If a carriage overruns its limit at 600 mm/s, a rubber buffer must catch it. You design the block that holds the buffer on the rail: 420 a year, for both ends of travel.

Datum is the slot in the rail's flank, which takes M5 nuts anywhere along it. Heights are towards the carriage. From 15 to 21 mm above the slot, a hardened guide rod stands 2 mm out of the flank. The carriage reaches 30 mm out from the flank. Its skirts end 9 mm above the slot; its solid plate starts at 27 mm. Keep within 14 mm below the slot.

The buffer is 20 mm across and 20 mm long, with an M6 stud 10 mm long, and should strike at the edge of the solid plate. It pushes back with 800 N. The block must not creep along the rail or tip.

The push comes 27 mm above the slot, so the block wants to tip: 800 N × 27 mm = 21.6 N m. Three M5 screws spread over 36 mm bring that down to a pair of 600 N at the outer ones. To find this length without losing travel, the foot reaches 45 mm back under the carriage. Its top is 7 mm above the slot, 2 mm below the skirts. Only friction keeps the block from creeping: with its third of the 800 N, each outer screw must hold 660 N. Tightened to 5 N m, an M5 clamps with about 5 kN, which holds 750 N at a friction of 0.15.

The upright part is 11 mm thick, enough for the M6 stud. At its root, 20 mm under the buffer's axis, 800 N give 26 MPa over 30 x 11 mm. A 4.5 mm radius eases the corner.

Above 14 mm both flanks are cut back by 2.5 mm, which clears the guide rod by 0.5 mm. With both sides relieved, the block fits the other end turned over.

It is milled from 6061 from both sides, the buffer's hole drilled in a jig, then anodised.

The part in CadQuery (millimetres):

```python
"""Travel stop. Its foot reaches under the carriage; turned over, it fits the other end.

x runs along the rail from the buffer's seat, away from the carriage; y is the height above the slot; z = 0 is the block's middle, 15 from the rail's flank.
SIDE_SLOT_Z and CAR_UNDER are heights from the rail's middle.
"""

import cadquery as cq

SIDE_SLOT_Z = -3
CAR_UNDER = 24
SMALL_R = 2
STOP_X, STOP_Y, STOP_T, STOP_FOOT, STOP_R = (-45, 11), (-9, 37), 30, 7, 4.5  # from the buffer's seat and the rail's side slot
STOP_SCREWS, STOP_RELIEF, STOP_BUFFER_Y = (-36, -18, 0), (14, 2.5), CAR_UNDER - SIDE_SLOT_Z  # the buffer's axis is level with the underside of the carriage's solid plate
CLEAR = {3: 3.4, 4: 4.5, 5: 5.5, 6: 6.6, 10: 11}


def block(xs, ys, zs):
    return cq.Workplane("XY").box(xs[1] - xs[0], ys[1] - ys[0], zs[1] - zs[0]).translate((sum(xs) / 2, sum(ys) / 2, sum(zs) / 2))


STOP_Z = (-STOP_T / 2, STOP_T / 2)
STOP_BUFFER_AT = (0, STOP_BUFFER_Y, 0)
STOP_NOTCH = ((STOP_X[0] - 2 * STOP_R, 0), (STOP_FOOT, STOP_Y[1] + 2 * STOP_R))
STOP_STEP = ((0, STOP_X[1]), (STOP_RELIEF[0], STOP_Y[1] + 2), (STOP_T / 2 - STOP_RELIEF[1], STOP_T / 2))

notch = block(*STOP_NOTCH, STOP_Z).edges("|Z").fillet(STOP_R)
step = block(*STOP_STEP)  # passes the guide rod

result = (
    block(STOP_X, STOP_Y, STOP_Z)
    .edges("|Z").fillet(SMALL_R)
    .cut(notch)
    .cut(step)
    .cut(step.mirror("XY"))
    .faces(">Z").workplane(origin=(0, 0, 0))
    .pushPoints([(x, 0) for x in STOP_SCREWS])
    .hole(CLEAR[5])
    .faces(">X").workplane(origin=STOP_BUFFER_AT)
    .hole(6)
)
```
